- Carries a sprung, sliding rod with a suction cup below, and hangs from a swivel head by a pin.
- Datum: the pin's axis, horizontal. The rod's axis crosses it at right angles.
- Head: slit bore of 19 mm, 25 mm long. Its side face is 15 mm from the rod's axis.
- Upper bush: 22.08 mm outside, 18 mm long, with a 27 mm flange that rests 68 mm above the datum.
- Lower bush: 23.08 mm outside, 22 mm long, lower end 40 mm below the datum. Both are pressed into H7 seats.
- Between them moves a 20 mm rod with a 19.4 mm spring.
- Loads: 50 N along the rod; sideways 72 N at the lower bush and 42 N at the upper.
- The rod must not bind, so the seats must line up.
- Yearly need: 60.

Alignment of the two seats rules this part. The bore is 22 mm right through and opens to 23 mm for the lowest 22 mm, so one boring bar reaches both seats from the lower end in one chucking. The step between them also stops the lower bush.

The pin is in one piece with the body, milled from 6061-T6 flat bar: 18.95 mm by 25 mm, as long as the head's bore, with a 0.5 mm lead-in. A separate pin would need a joint in a wall only 4 mm thick.

Round the pin's root the body stays a 30 mm square block, 25 mm high, whose flat face lies against the head. Above and below it is turned to 28 mm, with 2 mm blends. That leaves 3 mm of wall at the upper seat and 2.5 mm at the lower, enough for side loads under 100 N, and keeps the long part light.

The part in CadQuery (millimetres):

```python
"""Stem housing."""

import cadquery as cq

LEAD = 0.5  # lead-in chamfer of bores, pins and spigots
PLAY = 0.05  # running clearance, off the shaft
BAR_D = 25
PIN_D = 19
PIN_L = BAR_D
HOUSING_D, HOUSING_TOP, HOUSING_END = 28, 68, -40
BOSS_W, BOSS_H, BOSS_BLEND = 30, 25, 2
CHAMBER_D = 22
LOW_BUSH_D, LOW_BUSH_L = 23, 22

swivel_pin = (
    cq.Workplane("XZ", origin=(0, BOSS_W / 2, 0))
    .circle((PIN_D - PLAY) / 2)
    .extrude(-PIN_L)
    .faces(">Y")
    .chamfer(LEAD)
)

r, boss = HOUSING_D / 2, BOSS_H / 2
turned = (
    cq.Workplane("XZ")
    .moveTo(0, HOUSING_END)
    .lineTo(r, HOUSING_END)
    .lineTo(r, -boss - BOSS_BLEND)
    .tangentArcPoint((r + BOSS_BLEND, -boss), relative=False)
    .lineTo(BOSS_W, -boss)
    .lineTo(BOSS_W, boss)
    .lineTo(r + BOSS_BLEND, boss)
    .tangentArcPoint((r, boss + BOSS_BLEND), relative=False)
    .lineTo(r, HOUSING_TOP)
    .lineTo(0, HOUSING_TOP)
    .close()
    .revolve(360, (0, 0), (0, 1))
)

housing = (
    cq.Workplane("XY", origin=(0, 0, HOUSING_END))
    .rect(BOSS_W, BOSS_W)
    .extrude(HOUSING_TOP - HOUSING_END)
    .intersect(turned)
    .union(swivel_pin)
    .faces(">Z")
    .workplane(origin=(0, 0, 0))
    .hole(CHAMBER_D)
    .faces("<Z")
    .workplane(origin=(0, 0, 0))
    .hole(LOW_BUSH_D, LOW_BUSH_L)
    .faces("<Z or >Z")
    .edges()
    .chamfer(LEAD)
)

result = housing
```
